This rotating case carries an axle's differential gears and its lock. Zero is where the cross shafts meet; plus is toward the lock.
- Taper bearing, 45 bore, at 76 to 96. It pushes with up to 43 kN, in a direction that turns relative to the case.
- Ring gear: 148 bore, back at -33, clamped by twelve M12 bolts on a 174 circle, together with a cover whose 99.9 spigot enters from -40. Two countersunk M5 screws on the same circle, under the ring gear, hold the cover.
- Four bevel pinions on 20 mm cross shafts; their washers are domed to R52. Three 6 x 60 spring pins at radius 60, driven in from the minus side, hold the shafts.
- Side gear journal: 45 across, ending at 54. A loose collar, 60 across, passes the gear's thrust to the case at 41. Axle shaft: 35 across.
- Lock ring: 99.4 across, resting at 41 and sliding 3 mm toward minus. Its six legs, at radius 38 to 48, must reach out to 56.5 and pass 5,700 N m to the case. Their sides slope 20 degrees, narrowing outwards.
- A standing coil's sleeve, 54.2 bore, from 54.7 to 74.5. Its mouth widens to 56 over the first 2.5 mm.
- Washer between that sleeve and the bearing: 60 across, 1.2 thick, resting on the case at 74.8.
- Oil bath. 60,000 a year.

The shape is a barrel with many openings, so I cast it in ductile iron round a core and turn it from both sides. The barrel is 140 mm outside and 100 inside. Four cast windows let oil reach the gears.

The 12 mm end wall has six windows for the legs. Their sides slope at the same 20 degrees, so torque drives the lock ring home. Each ramp bears about 10 x 9 mm: 23.5 kN gives 260 MPa.

The hub is the critical place. It is 54 mm across over a 45 mm bore at 55, and 43 kN acts 31 mm further out, which bends it by about 170 MPa, reversing each turn. An R4 fillet joins hub and wall, and an R2 relief rounds the wall's inner corner. Local peaks are still well above that, so life at 43 kN is finite, by my estimate about 10,000 turns; to be tested.

The hub's smooth part, 54 mm across, is also the coil sleeve's track.

The model, in FreeCAD:

```python
"""Case body."""

from math import cos, radians, sin, tan
import FreeCAD as App
import Part
from FreeCAD import Vector


def sind(angle): return sin(radians(angle))


def cosd(angle): return cos(radians(angle))


def tand(angle): return tan(radians(angle))


def polar(r, angle): return r * cosd(angle), r * sind(angle)


TIGHT, PLAY = 0.015, 0.04  # a side: press fits and running fits
RING_BORE = 74
RING_BACK = -33
RING_BOLTS = 12
RING_BOLT_R = 87
RING_BOLT_HOLE = 13
CASE_BEARING = (45, 75, 20, 20, 15.5)  # 32009
HUB_END = 95
CASE_R, CASE_END_R, CASE_END, CASE_WALL, CASE_BORE, SPHERE = 70, 68, 53, 41, 50, 52
CASE_FLANGE_R = 99
CASE_JOINT = -40
COIL_HUB, AXLE_BORE, JOURNAL_R, JOURNAL_END = 27, 18, 22.5, 54
HUB_FILLET, RELIEF, RELIEF_FLAT = 4, 2, 1  # the end wall carries the bearing's load: a fillet joins it to the hub, and a round relief, clear of the lock ring, to the barrel
SHAFT_D = 20
PIN_R = 60
PIN_D = 6
KNOCK_OUT_D = 5  # a hole in line with each pin lets a punch drive it out
PUNCH_HOLE, PUNCH_D, PIN_ANGLES = 30, 13, (0, 90, 270)
WINDOW_W, WINDOW_FROM, WINDOW_TO, WINDOW_R = 28, -5, 26, 10
COVER_SCREWS = [polar(RING_BOLT_R, angle) for angle in (15, 195)]  # M5
LEGS = 6
LEG_TIP = 13
LEG_PLAY = 0.3
RAMP, RAMP_W, RAMP_CORNER = 20, 9, 4.2  # legs and windows bear on ramps, so that torque drives the lock ring home
SCREW_ANGLES = (60, 180, 300)
SLOT_IN, SLOT_OUT, SLOT_W, SLOT_CORNER = 33.5, 52.5, 18.5, 3.2
LEG_WINDOWS = [(63, SCREW_ANGLES[0]), (SLOT_OUT, 0)]  # outer radius and first angle
PLATE_BACK = 56.5
LEG_ROOT = LEG_TIP + 2 * (PLATE_BACK - CASE_WALL) * tand(RAMP)
COIL_BACK = 73.5
FLOAT = 0.3
GUIDE_BACK = COIL_BACK + 1
WASHER_SEAT = GUIDE_BACK + FLOAT

ORIGIN, X, Y, Z = Vector(0, 0, 0), Vector(1, 0, 0), Vector(0, 1, 0), Vector(0, 0, 1)


def outline(corners):
    """A face through (x, y) corners; a third number rounds that corner."""
    points = [Vector(corner[0], corner[1], 0) for corner in corners]
    bends = []  # a sharp corner's point, or the start, middle and end of an arc
    for k, (x, y, *radius) in enumerate(corners):
        corner = points[k]
        if not radius:
            bends.append([corner])
            continue
        r = radius[0]
        back = (points[k - 1] - corner).normalize()
        ahead = (points[(k + 1) % len(points)] - corner).normalize()
        half = back.getAngle(ahead) / 2
        reach = r / tan(half)
        middle = corner + (back + ahead).normalize() * (r / sin(half) - r)
        bends.append([corner + back * reach, middle, corner + ahead * reach])
    edges = []
    for k, bend in enumerate(bends):
        edges.append(Part.LineSegment(bends[k - 1][-1], bend[0]).toShape())
        if len(bend) == 3:
            edges.append(Part.Arc(*bend).toShape())
    return Part.Face(Part.Wire(edges))


def turned(corners):
    """A solid of revolution about Z through (radius, z) corners."""
    return outline(corners).rotated(ORIGIN, X, 90).revolve(ORIGIN, Z, 360)


def rounded(length, width, radius):
    """A rectangle with round corners."""
    x, y = length / 2, width / 2
    return outline([(-x, -y, radius), (x, -y, radius), (x, y, radius), (-x, y, radius)])


RING_BOLT_PLACES = [polar(RING_BOLT_R, k * 360 / RING_BOLTS) for k in range(RING_BOLTS)]
HUB_R, JOURNAL_BORE = CASE_BEARING[0] / 2 + TIGHT, JOURNAL_R + PLAY
CASE_FLANGE = [(CASE_BORE + 0.5, CASE_JOINT), (CASE_FLANGE_R - 1, CASE_JOINT), (CASE_FLANGE_R, CASE_JOINT + 1), (CASE_FLANGE_R, RING_BACK)]
CASE_OUTSIDE = [(RING_BORE + 2 * TIGHT, RING_BACK), (RING_BORE + 2 * TIGHT, -19), (CASE_R, -15, 3), (CASE_R, 10), (CASE_END_R, CASE_END, 7), (COIL_HUB, CASE_END, HUB_FILLET),
                (COIL_HUB, WASHER_SEAT - 0.5), (COIL_HUB - 0.5, WASHER_SEAT), (HUB_R, WASHER_SEAT), (HUB_R, HUB_END - 1), (HUB_R - 1, HUB_END), (AXLE_BORE + 1.5, HUB_END)]
CASE_INSIDE = [(AXLE_BORE, HUB_END - 1.5), (AXLE_BORE, JOURNAL_END + 1), (JOURNAL_BORE, JOURNAL_END + 1), (JOURNAL_BORE, CASE_WALL + 0.5), (JOURNAL_BORE + 0.5, CASE_WALL),
               (CASE_BORE, CASE_WALL, 0.45), (CASE_BORE, CASE_JOINT + 0.5)]
RELIEF_MIDDLE = CASE_WALL - RELIEF
WALL_RELIEF = [(CASE_BORE - 1, CASE_WALL), (CASE_BORE + RELIEF, CASE_WALL, RELIEF), (CASE_BORE + RELIEF, RELIEF_MIDDLE - RELIEF_FLAT), (CASE_BORE - 1, RELIEF_MIDDLE - RELIEF_FLAT - RELIEF - 1)]


def around(body, count, first=0):
    """Copies of a body, evenly spaced about the axle."""
    return [body.rotated(ORIGIN, Z, first + k * 360 / count) for k in range(count)]


def case_windows():
    window = (
        rounded(WINDOW_TO - WINDOW_FROM, WINDOW_W, WINDOW_R)
        .rotated(ORIGIN, Y, -90)
        .translated(Vector(40, 0, (WINDOW_FROM + WINDOW_TO) / 2))
        .extrude(Vector(36, 0, 0))
    )
    return around(window, 4, 45)


def window_ramps():
    """What slopes both sides of the window on X."""
    middle = Vector((SLOT_IN + SLOT_OUT) / 2, 0, 0)
    ramp = (
        rounded(SLOT_OUT - SLOT_IN, RAMP_W, RAMP_CORNER)
        .translated(Vector(0, RAMP_W / 2, -0.5))
        .extrude(Vector(0, 0, 18))
        .rotated(ORIGIN, X, -RAMP)
        .translated(middle + Vector(0, -LEG_ROOT / 2 - LEG_PLAY, CASE_WALL))
    )
    return [ramp, ramp.rotated(middle, Z, 180)]


case = turned(CASE_FLANGE + CASE_OUTSIDE + CASE_INSIDE)
case = case.cut(turned(WALL_RELIEF))
case = case.cut(Part.makeSphere(SPHERE, ORIGIN, Z, -30, 30, 360).rotated(ORIGIN, Z, 45))
case = case.cut(case_windows())

shafts = [Part.makeCylinder(SHAFT_D / 2, 2 * RING_BORE, axis * -RING_BORE, axis) for axis in (X, Y)]
case = case.cut(shafts)

for angle in PIN_ANGLES:
    # the pin's holes meet in it
    punch_hole = Part.makeCylinder(PUNCH_D / 2, 30, Vector(*polar(PIN_R - 15, angle), PUNCH_HOLE), Vector(*polar(1, angle), 0))
    x, y = polar(PIN_R, angle)
    pin_hole = Part.makeCylinder(PIN_D / 2, PUNCH_HOLE - CASE_JOINT, Vector(x, y, CASE_JOINT))
    knock_out = Part.makeCylinder(KNOCK_OUT_D / 2, CASE_END - PUNCH_HOLE, Vector(x, y, PUNCH_HOLE))
    case = case.cut(punch_hole).cut(pin_hole).cut(knock_out)

for far, first in LEG_WINDOWS:
    slot = (
        rounded(far - SLOT_IN, SLOT_W, SLOT_CORNER)
        .translated(Vector((SLOT_IN + far) / 2, 0, RELIEF_MIDDLE))
        .extrude(Vector(0, 0, CASE_END - RELIEF_MIDDLE))
    )
    case = case.cut(around(slot, LEGS // 2, first))

for ramp in window_ramps():
    case = case.cut(around(ramp, LEGS))

case = case.cut([Part.makeCylinder(RING_BOLT_HOLE / 2, 8, Vector(x, y, RING_BACK - 8)) for x, y in RING_BOLT_PLACES])
for x, y in COVER_SCREWS:
    screw_hole = Part.makeCylinder(5.5 / 2, 8, Vector(x, y, RING_BACK - 8))
    countersink = Part.makeCone(0, 6, 6, Vector(x, y, RING_BACK - 6))
    case = case.cut(screw_hole.fuse(countersink))

result = case.removeSplitter()
Part.show(result)
```
